Task: the small gear that drives a tripod's column up and down from a hand crank.

It meshes with a nylon rack of module 0.9 with 25° flanks. The rack's pitch line is 8.55 mm from the column's axis and your gear's axis is 15.3 mm from it. The rack's gaps are 1.54 mm wide at the pitch line, and we want 0.25 mm of backlash. The rack lies sunk in the column, and the gear reaches it through an opening 12 mm wide.

The shaft has a 5 mm hexagon. Measured from the middle of that opening, a shoulder on the shaft stands 5.5 mm to one side and a housing wall 5.8 mm to the other. Around the axis there is 8 mm of radius free.

Tooth load is 113 N in normal lifting and 390 N when the crank is forced. No one will service it. 30,000 a year.

The axis lies 15.3 − 8.55 = 6.75 mm from the pitch line, which makes 15 teeth of module 0.9. With 25° flanks a gear can go down to about 12 teeth before its roots are undercut, so 15 keep their full strength. The teeth are 1.29 mm thick at the pitch line, which gives the 0.25 mm backlash.

The width is 11 mm. That leaves 0.5 mm each side in the column's opening and 0.3 mm to the housing wall.

A forced crank puts 390 N × 6.75 mm = 2.6 N·m through the bore. Sintered steel carries this, and its pores hold oil for a gear nobody services. The profile is the same from face to face, so it is pressed in one direction with teeth and hexagon finished. The bore is 5.1 mm across flats for the 5 mm shaft. From its corners to the tooth roots 2.7 mm of wall remains. Small fillets ease the roots.

CAD program (CadQuery, mm):

```python
"""Pinion."""

from math import acos, cos, pi, radians, sin, tan
import cadquery as cq

MODULE, FLANK, TEETH, PINION_W, PINION_BORE, BACKLASH = 0.9, 25, 15, 11, 5.1, 0.25  # pinion


def pinion_outline():  # involute teeth, whose steep pressure angle thickens the rack's roots
    pitch = MODULE * TEETH / 2
    base, tip, root = pitch * cos(radians(FLANK)), pitch + MODULE, pitch - 1.25 * MODULE
    involute = lambda r: tan(acos(base / r)) - acos(base / r)
    half = lambda r: (pi * MODULE - BACKLASH) / 4 / pitch + involute(pitch) - involute(r)
    polar = lambda r, angle: (r * cos(angle), r * sin(angle))
    step = 2 * pi / TEETH

    wheel = cq.Workplane("XY").moveTo(*polar(root, -half(base)))
    for i in range(TEETH):
        middle = i * step
        right, left = ([polar(r, middle + side * half(r)) for r in (base, pitch, tip)] for side in (-1, 1))
        wheel = (
            wheel.lineTo(*right[0])
            .threePointArc(right[1], right[2])
            .lineTo(*left[2])
            .threePointArc(left[1], left[0])
            .lineTo(*polar(root, middle + half(base)))
            .threePointArc(polar(root, middle + step / 2), polar(root, middle + step - half(base)))
        )
    return wheel.close(), root


outline, root = pinion_outline()
result = (
    outline.extrude(PINION_W / 2, both=True)
    .edges("|Z")
    .filter(lambda e: e.Center().Length < root + 0.01)
    .fillet(0.25)
    .faces(">Z")
    .workplane(origin=(0, 0, 0))
    .polygon(6, PINION_BORE / cos(pi / 6))
    .cutThruAll()
)
```
